Battery door in the back of a bathroom remote control. The remote runs on a coin cell, which is dangerous if swallowed, so a child must not be able to open the door without a tool.

Datum: centre of the hatch, on the remote's outer face; z inwards, mm.
- Hatch: opening 35 × 27, in a recess 37.4 × 29.4 and 1.2 deep. A wall round the opening ends at z 6.7, with 1.6 mm free between it and the circuit board.
- Screw: 2.2 × 6.5, head 4.2 across and 1.8 high, at y −19. Its boss in the shell is at z 3, in a round well 7.3 across. The recess extends to it, 7.6 wide.
- The door must lie flush and be easy to place.
- Small drops and damp hands; 30,000 a year.

One screw is enough if the other end can't lift. A hook 8 mm wide reaches through the opening and catches behind the wall at z 6.9, so the door has to be tilted in first and then screwed down. Without a screwdriver it doesn't open.

The plate is 1.2 mm thick and fills the recess flush, with 0.2 mm of play all round. A tab carries it on to the screw. There a short boss with a 15° cone drops into the shell's well and centres the door before the screw bites. The screw's head sinks into a 4.7 mm pocket and bears on 1 mm of plastic.

The door is injection moulded in ABS, which lets the hook flex a little as it goes in. The mould opens square to the plate, and one slide forms the hook's barb.

CAD program (OpenSCAD, mm):

```openscad
// Cell door. Hooked at one end and screwed at the other, so that a child can't get at the coin cell

$fn = 96;

DRAFT = 1;
SPLIT = 8.3;
HATCH = [35, 27];
DOOR_RIM = 1.2;
LOCK_Y = -19;
LOCK_Z = 2;

y = HATCH[1] / 2;
catch = SPLIT - 1.4;
top = LOCK_Z + 1;
eps = 0.01;

function narrowed(d, height, taper) = d / 2 - height * tan(taper);

module tile(x, y, w, h, r) {
    translate([x, y, 0])
        linear_extrude(DOOR_RIM)
            offset(r = r)
                square([w - 2 * r, h - 2 * r], center = true);
}

// A profile of (radius, z) points, turned about the lock screw's axis.
module turned(points) {
    translate([0, LOCK_Y, 0])
        rotate_extrude()
            polygon(points);
}

module door_tab() {
    tile(0, LOCK_Y + 3, 7.2, 13.2, 3.5);
}

// the boss's cone finds its hole
module boss() {
    turned([
        [0, DOOR_RIM - eps],
        [6.9 / 2, DOOR_RIM - eps],
        [6.9 / 2, DOOR_RIM],
        [narrowed(6.9, top - DOOR_RIM, 15), top],
        [0, top],
    ]);
}

module screw_hole() {
    turned([
        [0, -eps],
        [4.7 / 2, -eps],
        [4.7 / 2, 0],
        [narrowed(4.7, LOCK_Z, DRAFT), LOCK_Z],
        [2.5 / 2, LOCK_Z],
        [2.5 / 2, top + eps],
        [0, top + eps],
    ]);
}

module hook() {
    rotate([90, 0, 90])
        linear_extrude(8, center = true)
            polygon([
                [y - 1.2, DOOR_RIM],
                [y - 1.2, DOOR_RIM - eps],
                [y - 0.05, DOOR_RIM - eps],
                [y - 0.05, catch],
                [y + 0.5, catch],
                [y - 0.15, catch + 1.2],
                [y - 1.1, catch + 1.2],
            ]);
}

module door() {
    difference() {
        union() {
            tile(0, 0, HATCH[0] + 2, HATCH[1] + 2, 1.8);
            door_tab();
            boss();
        }
        screw_hole();
    }
    hook();
}

door();
```
